This is the upper half of a swivelling wheel housing under a floor robot. It carries the wheels' axle, turns endlessly and keeps hair out of the gears. Datum: where swivel and axle axes cross; x along the axle.

- Axle: 3 across. Tyres 28 × 3.6 at x = ±10; wheel hubs start at ±7.65.
- Mitre gears: 11.8 across; one is backed by a boss ending at x = -6.15, the other by a hub ending at height 10.5.
- Drive shaft: 3 across, vertical, turning inside the housing.
- Fixed acetal swivel bush: heights 12.7 to 24.9; bore 6.2, narrowing upward by 0.6° a side; outside 9, flange 11.6 from 16.4 up.
- Gear above: underside at 25.1.
- Deck: 18. Surrounding well: 54 across.
- Lower half: meets you at height 0; 2.6 × 8 tapping screws at y = ±17.5, in collars 5.7 wide, 1.2 high.

Worst load: 100 N through both tyres into the bush's lower end. 200,000 yearly.

The housing must carry 100 N from axle to bush and also slide on acetal, so I mould it in PA6. Splitting it at the axle lets half-round seats, 3.2 across, be formed without slides. Each seat is 1.2 long: 50 N on 3 × 1.2 mm is 14 MPa.

The cup is 52 across, 1 mm clear of the well, with 1.6 mm walls. A box inside, 12.5 × 13.5, closes off the gears. Its side wall stands 0.1 behind the gear's boss and takes that thrust.

The neck is 6 across and 12 long. To fit that length under the gear above, it stands in a pocket sunk between the wheels, whose floor at 12.7 bears on the bush. The neck tapers with the bush's bore, so the play stays 0.2 all the way up. The shaft runs in a 3.2 bore over the lowest 4.5 mm; above that the bore opens for draft.

Two bosses, 5.5 across, take the screws. Ribs tie them to box and rim, starting 2.4 up to clear the collars.

The part in CadQuery (millimetres):

```python
"""Turret. Its neck stands in a pocket between the wheels, so that the swivel's bearing is twice as long as it is wide.
Its origin is on the swivel's axis at the floor, 14 below the brief's datum: take 14 off a z here to get the brief's height."""

from math import radians, tan
import cadquery as cq

WALL = 1.6
RIB = 1.2
DRAFT = 0.6
ROOT_R = 0.5
LEAD_IN = 0.3
PLAY = 0.2
SCREW_L = 8
PILOT_D = 2.1
BOSS_D = 5.5
COLLAR_H = 1.2
JOURNAL_D = 3
TYRE_D = 28
WHEEL_X = 10
AXLE_Z = TYRE_D / 2
TURRET_D = 52
TURRET_TOP = 31
CHAMBER_W, CHAMBER_L, TURRET_SCREWS = 12.5, 13.5, [(0, -17.5), (0, 17.5)]
NECK_D, NECK_LAND, THRUST_Z, BUSH_TOP = 6, 4.5, 26.7, 38.9
PINION_TOP = 24.5
THRUST_GAP = 0.1  # behind each mitre gear


def post(d, start, end, draft=DRAFT):
    """A round post or hole, d across at height start, that grows by its draft toward end (or shrinks, if that is negative)."""
    height = end - start
    if not draft:
        return cq.Workplane("XY", origin=(0, 0, start)).circle(d / 2).extrude(height)
    end_radius = d / 2 + height * tan(radians(draft))
    return cq.Workplane(obj=cq.Solid.makeCone(d / 2, end_radius, height, cq.Vector(0, 0, start)))


def block(width, length, radius, start, end, draft=DRAFT):
    """Like post, with a rectangle whose corners have that radius."""
    height = end - start
    grow = max(height * tan(radians(draft)), 0)
    profile = cq.Sketch().rect(width + 2 * grow, length + 2 * grow)
    if radius:
        profile = profile.vertices().fillet(radius + grow)
    body = cq.Workplane("XY").placeSketch(profile).extrude(height, taper=abs(draft))
    if draft > 0:
        return body.rotate((0, 0, 0), (1, 0, 0), 180).translate((0, 0, end))
    return body.translate((0, 0, start))


def rib(start, end, top, root, thickness=RIB):
    """A drafted rib along x."""
    return block(end - start, thickness, 0, top, root).translate(((start + end) / 2, 0, 0))


def bore(d, mouth, end, draft=0):
    """A hole with a lead-in at its mouth."""
    lead_in = post(d + 2 * LEAD_IN, mouth, mouth + LEAD_IN + 0.1, -45)
    return post(d, mouth, end, -draft).union(lead_in)


def pilot(mouth, end):
    """The hole for a tapping screw, which has its size half way down the thread."""
    return bore(PILOT_D + (SCREW_L - WALL) * tan(radians(DRAFT)), mouth, end, DRAFT)


def turret_cup(end):
    """What the turret has between the axle and its closed end: wall, gear chamber and axle seats."""
    inner_end = end - WALL
    outside = post(TURRET_D, AXLE_Z, end, -1).faces(">Z").edges().fillet(WALL + ROOT_R)
    inside = post(TURRET_D - 2 * WALL, AXLE_Z, inner_end, -1).faces(">Z").edges().fillet(ROOT_R)
    seats = (
        cq.Workplane("YZ", origin=(-WHEEL_X, 0, AXLE_Z))
        .circle((JOURNAL_D + PLAY) / 2)
        .extrude(2 * WHEEL_X)
    )
    return (
        outside.cut(inside)
        .union(block(CHAMBER_W + 2 * RIB, CHAMBER_L + 2 * RIB, 2, AXLE_Z, inner_end))
        .cut(block(CHAMBER_W, CHAMBER_L, 0.8, AXLE_Z, inner_end, -DRAFT))
        .cut(seats)
    )


NECK_FOOT = PINION_TOP + THRUST_GAP

roof = TURRET_TOP - WALL
neck = post(NECK_D, THRUST_Z, BUSH_TOP - PLAY, -DRAFT).faces(">Z").edges().chamfer(LEAD_IN)
turret = (
    turret_cup(TURRET_TOP)
    .union(block(CHAMBER_W + 1, CHAMBER_L + 1, 1, THRUST_Z - WALL, roof, 0))
    .cut(block(CHAMBER_W, CHAMBER_L, 0.8, THRUST_Z, TURRET_TOP))
    .union(neck)
    .edges(cq.selectors.NearestToPointSelector((0, 0, THRUST_Z)))
    .fillet(LEAD_IN)
    .union(post(NECK_D, NECK_FOOT, THRUST_Z - WALL))
    .cut(bore(JOURNAL_D + PLAY, NECK_FOOT, NECK_FOOT + NECK_LAND))
    .cut(post(JOURNAL_D + PLAY, NECK_FOOT + NECK_LAND, BUSH_TOP))
)
for angle in (90, 270):
    turret = turret.union(
        rib(CHAMBER_L / 2 + 0.5, TURRET_D / 2 - 1, AXLE_Z + 2 * COLLAR_H, roof)
        .rotate((0, 0, 0), (0, 0, 1), angle)
    )
for x, y in TURRET_SCREWS:
    turret = turret.union(post(BOSS_D, AXLE_Z, roof).translate((x, y, 0)))
    turret = turret.cut(pilot(AXLE_Z, roof - 1).translate((x, y, 0)))

result = turret
```
